A servo motor drives a robot's wrist through a toothed belt, and this part carries the motor and lets a fitter tension the belt. 300 a year.

Take the motor's axis as datum, with y along the belt. The motor has a 110 mm square flange, a pilot of Ø80 standing 3 high, and four holes for M8 on a 130 circle, on the diagonals. The forearm offers two machined ledges in the plane of the motor's flange face, each 24 wide and 60 long, centred at x = ±70. They have M8 threads at (±70, ±20).

The motor must move 4 mm each way along y. The opening round it is 172 in x and 130 in y, with corners of R35. The rim of the belt's pulley starts 24 beyond the flange face. The belt pulls 635 N at peak, and allow the same again for pretension.

Motor and ledges share one plane, so a flat plate across both does the job. It is 164 by 118. Moved by 4 mm it still has 2 mm to the opening, and its R30 corners clear the opening's R35.

I cut it by laser from 12 mm 6061-T6, then bore, slot and tap it. Twelve millimetres gives the motor's M8 screws 1.5 diameters of thread. With washers and screw heads on top it stays below the belt. The Ø80 bore centres the motor, so the shaft's position doesn't depend on its screws.

Four slots of 10 by 18 run along the belt and let the plate slide. Friction holds it once the screws are tight: 1270 N over four screws at a friction of 0.15 needs only 2.1 kN in each.

The part in build123d (millimetres):

```python
"""Motor plate."""

import math
from collections import namedtuple
from build123d import *

Facing = namedtuple("Facing", "name at d inner", defaults=(0,))  # a ring
Flat = namedtuple("Flat", "name at length width height", defaults=(3,))  # a rectangular pad
Bore = namedtuple("Bore", "name at d depth below cored", defaults=(0, True))  # below: diameter that is open under its floor
Holes = namedtuple("Holes", "name at spots d depth kind sunk", defaults=("drill", None))  # drill, tap or ream; sunk: counterbore (d, depth)
Flank = namedtuple("Flank", "name at path height")  # a wall that the side of an end mill cuts; at: the floor of that cut; path: the corners of the mill's centre
Keyway = namedtuple("Keyway", "name at length width depth")
Groove = namedtuple("Groove", "name at d width depth")  # for an O-ring, in a face
Underside = namedtuple("Underside", "name at size cutter")  # a square face that looks away from the tool, reached through a bore by a disc cutter
Backface = namedtuple("Backface", "name at d inner cutter")  # a ring behind a flange, reached round its edge by a disc cutter
Round = namedtuple("Round", "u v r")  # in an outline: a boss that the edge runs round, or a hollow if r is negative
Screw = namedtuple("Screw", "pitch head clear sink key")
STOCK = 3  # machining stock; the laser cuts the middle hole this much under the bore's radius
FLANK_R = 10  # of the end mill
LEAD_IN = 0.6
REAMING = 0.3
FINE_PITCH = 2
SCREWS = {3: Screw(0.5, 5.5, 3.4, 6.5, 2.5), 4: Screw(0.7, 7, 4.5, 8, 3), 5: Screw(0.8, 8.5, 5.5, 10, 4), 6: Screw(1, 10, 6.6, 11, 5),
          8: Screw(1.25, 13, 9, 15, 6), 10: Screw(1.5, 16, 11, 18, 8), 12: Screw(1.75, 18, 13.5, 20, 10), 16: Screw(2, 24, 17.5, 26, 14)}
PLUG_M, PORT_M = 9.73, 13.16  # pipe threads Rp 1/8 and G 1/4; this plate has neither
PITCH = {m: s.pitch for m, s in SCREWS.items()} | {PLUG_M: 0.907, PORT_M: 1.337, 14: 1.5, 20: 1.5, 33: FINE_PITCH}  # M14 and M20 are fine threads
WAYS = {"up": ((1, 0, 0), (0, 0, 1)), "down": ((1, 0, 0), (0, 0, -1)), "near": ((1, 0, 0), (0, -1, 0)),
        "far": ((1, 0, 0), (0, 1, 0)), "front": ((0, -1, 0), (-1, 0, 0)), "rear": ((0, 1, 0), (1, 0, 0))}


def on(way, x=0, y=0, z=0):
    """The plane through a point that faces up, down, near (-y), far, front (-x) or rear."""
    return Plane((x, y, z), *WAYS[way])


def level(z):
    return Plane.XY.offset(z)


def polar(r, angle):
    return r * math.cos(math.radians(angle)), r * math.sin(math.radians(angle))


def ring(circle, count, start=None):
    """Spots on a bolt circle; without a start they straddle the axes."""
    return [polar(circle / 2, (180 / count if start is None else start) + 360 * k / count) for k in range(count)]


def mirrored(spots):
    return [*spots, *((-u, *rest) for u, *rest in spots[::-1] if u)]


def tapped(name, at, spots, m, depth):
    return Holes(name, at, spots, m, depth, "tap")


Motor = namedtuple("Motor", "name frame corner pilot rise bolts bolt_m shield tube stator stack coil length plate tie_m shaft reach end_m "
                            "front rear seal rotor key brake brake_key brake_m encoder socket o_ring torque hold kw amps")
SMALL = Motor("Small", 110, 12, 80, 3, 130, 8, 18, 108, 88, 100, 11, 152, 14, 4, 19, 45, 6,
              (25, 52, 15), (20, 47, 14), (25, 40, 7), (30, 52), (6, 6, 28), (18, 78, 36), (6, 6, 18), 4, (10, 40, 22), 24, (83, 2), 9, 13, 2.4, 7)
BELT_TRAVEL = 4
MOTOR_PLATE = (164, 118, 30)
PLATE_T = 12
PLATE_SPOTS = mirrored([(70, 20), (70, -20)])
PLATE_CUTS = [Bore("pilot of motor 5", level(PLATE_T), SMALL.pilot, PLATE_T, 200), tapped("screws of motor 5", level(PLATE_T), ring(SMALL.bolts, 4), SMALL.bolt_m, -PLATE_T),
              *(Keyway(f"slot {k + 1}", on("up", u, v, PLATE_T), 10 + 2 * BELT_TRAVEL, 10, PLATE_T + 1) for k, (u, v) in enumerate(PLATE_SPOTS))]


def flat_face(edges):
    face = Face(Wire(edges))
    return face if face.normal_at().Z > 0 else Face(face.wrapped.Reversed())


def outline(corners):
    """A face through corners (u, v), or (u, v, radius) where they are rounded; with Rounds among them it runs anticlockwise."""
    runs, turns = [], []
    for a, b in zip(corners, [*corners[1:], corners[0]]):
        ra, rb = (c.r if isinstance(c, Round) else 0 for c in (a, b))
        heading = math.atan2(b[1] - a[1], b[0] - a[0]) + math.asin((ra - rb) / math.dist(a[:2], b[:2]))
        out = Vector(math.sin(heading), -math.cos(heading))
        runs.append((Vector(*a[:2]) + out * ra, Vector(*b[:2]) + out * rb, Vector(-out.Y, out.X)))
    for k, c in enumerate(corners):
        (_, arrive, come), (leave, _, go) = runs[k - 1], runs[k]
        back = c[2] * math.tan(math.radians(come.get_angle(go)) / 2) if len(c) > 2 and not isinstance(c, Round) else 0
        turns.append((arrive - come * back, come, leave + go * back))
    edges = []
    for k, (start, come, end) in enumerate(turns):
        edges.append(Edge.make_line(turns[k - 1][2], start))
        if (end - start).length > 1e-6:
            edges.append(Edge.make_tangent_arc(start, come, end))
    return flat_face(edges)


def wrap(circles, inset=0):
    """A face whose edge runs anticlockwise round circles (u, v, radius), like a belt."""
    return outline([Round(u, v, r - inset) for u, v, r in circles])


def block(u0, u1, v0, v1, r=0):
    return outline([(u, v, r) for u, v in ((u0, v0), (u1, v0), (u1, v1), (u0, v1))])


def pad(length, width, r=0):
    return block(-length / 2, length / 2, -width / 2, width / 2, r)


def oval(gap, d):
    """An upright oblong with round ends: a slot, or a pad for two holes."""
    return wrap([(0, -gap / 2, d / 2), (0, gap / 2, d / 2)])


def spun(corners, at=Plane.XY):
    """A solid of revolution about a plane's normal, from corners (radius, height)."""
    return at * Solid.revolve(Plane.XZ * outline(corners), 360, Axis.Z)


def tube(at, d, low, high, inner=0):
    return spun([(inner / 2, low), (d / 2, low), (d / 2, high), (inner / 2, high)], at)


def blind(f):
    """A tapped or reamed hole is blind, unless its depth is negative: then it runs through that much metal."""
    return f.kind != "drill" and f.depth > 0


def drill_depth(f):
    return abs(f.depth) + blind(f) * ((1.6 if f.d == PORT_M else 3) * PITCH[f.d] if f.kind == "tap" else 0.51)


def cutter(f):
    """The solids that a machined feature takes away."""
    if isinstance(f, Facing):
        return [tube(f.at, f.d, 0, STOCK + 2, f.inner)]
    if isinstance(f, Flat):
        return [Solid.extrude(f.at * pad(f.length, f.width, 10), f.at.z_dir * (f.height + 2))]
    if isinstance(f, Flank):
        return [Solid.extrude(f.at * wrap([(*a, FLANK_R), (*b, FLANK_R)]), f.at.z_dir * (f.height + 2)) for a, b in zip(f.path, f.path[1:])]
    if isinstance(f, Keyway):
        return [Solid.extrude(f.at.offset(1) * oval(f.length - f.width, f.width), f.at.z_dir * -(f.depth + 1))]
    if isinstance(f, Groove):
        return [tube(f.at, f.d + f.width, -f.depth, 0.01, f.d - f.width)]
    if isinstance(f, Underside):
        return [Solid.extrude(f.at * pad(f.size, f.size, f.cutter / 2), f.at.z_dir * -(STOCK + 2))]
    if isinstance(f, Backface):
        return [tube(f.at, f.d, -STOCK - 2, 0, f.inner)]
    if isinstance(f, Bore):
        r, low = f.d / 2, -f.depth - (f.below > f.d)
        return [spun([(0, low), (r, low), (r, -LEAD_IN), (r + LEAD_IN, 0), (r + LEAD_IN, 0.01), (r, 0.01), (r, STOCK + 2), (0, STOCK + 2)], f.at)]
    r, depth = f.d / 2, drill_depth(f)
    if blind(f):
        core = r - (PITCH[f.d] if f.kind == "tap" else REAMING) / 2
        section = [(0, -depth), (core, -depth), (core, -f.depth), (r, -f.depth)]
    else:
        section = [(0, -depth - 1), (r, -depth - 1)]
    if f.sunk:
        section += [(r, -f.sunk[1]), (f.sunk[0] / 2, -f.sunk[1])]
    hole = spun([*section, (section[-1][0], STOCK), (0, STOCK)])
    return [hole.moved(f.at.location * Pos(u, v)) for u, v in f.spots]


def machine(features):
    """Cuts the features from the part that is being built."""
    for f in features:
        add(cutter(f), mode=Mode.SUBTRACT, clean=False)


def plate_blank():
    with BuildPart() as plate:
        with BuildSketch():
            RectangleRounded(*MOTOR_PLATE)
            Circle(SMALL.pilot / 2 - STOCK, mode=Mode.SUBTRACT)
        extrude(amount=PLATE_T)
    return plate.part


blank = plate_blank()
cuts = PLATE_CUTS

with BuildPart() as piece:
    add(blank)
    machine(cuts)

result = piece.part
```
